- Holds an air bearing's stud under a robot arm's wrist, on the wrist axis.
- Datum: the wrist axis; heights above the table.
- Above: a 3 mm foot plate, 40 mm wide, underside at 24 mm. It has a 12 mm bore on the axis, and M3 clearance holes at ±15, ±15 mm, countersunk on top.
- Below: an M5 stud with a spanner hexagon whose top is at 15.5 mm, and a 2.5 mm lock nut. Turning the stud must level the bearing by 1.5 mm either way.
- Around: the hand swings past 46 mm from the axis.
- Load: at most the arm's weight, 20 N, straight up.
- Four a year, for use indoors.

The foot plate has a hole just where the stud should go, so a second plate must bridge it.

Height decides the thickness. From the underside at 24 mm, take 15.5 mm for the hexagon, 2.5 mm for the nut and 1.5 mm for levelling: 4.5 mm remain. A 4 mm plate fits and gives the M5 stud five turns of thread, ample for 20 N.

It is 6061 flat bar, 40 mm wide to match the foot plate, sawn to 40 mm and milled. Its corners reach 28 mm from the axis, well inside the hand's 46 mm.

Four M3 threads at ±15 mm take screws from above, whose heads sink into the foot plate. No screw head then hangs down beside the bearing, where the spanner has to reach the stud.

The part in FreeCAD (millimetres):

```python
"""Pad carrier. The origin lies on the wrist axis in the plate's underside, 20 mm above the table; z points up."""

import FreeCAD as App
import Part
from FreeCAD import Vector

JOINT_W = 40
JOINT_FRONT = 20
CARRIER_T, CARRIER_SCREW = 4, 15
DOWN = Vector(0, 0, -1)
BOTH = (-1, 1)


def cut_holes(shape, groups):
    drills = [Part.makeCylinder(d / 2, depth, p, way) for d, at, way, depth in groups for p in at]
    return shape.cut(drills)


def level(points, z):
    return [Vector(x, y, z) for x, y in points]


def flat_bar(back, front, width, thick):
    return Part.makeBox(back + front, width, thick, Vector(-back, -width / 2, 0))


CARRIER_SCREWS = [(u * CARRIER_SCREW, v * CARRIER_SCREW) for u in BOTH for v in BOTH]
CARRIER_HOLES = [(5, level([(0, 0)], CARRIER_T), DOWN, CARRIER_T), (3, level(CARRIER_SCREWS, CARRIER_T), DOWN, CARRIER_T)]

plate = flat_bar(JOINT_FRONT, JOINT_FRONT, JOINT_W, CARRIER_T)
plate = cut_holes(plate, CARRIER_HOLES)

result = plate
Part.show(result)
```
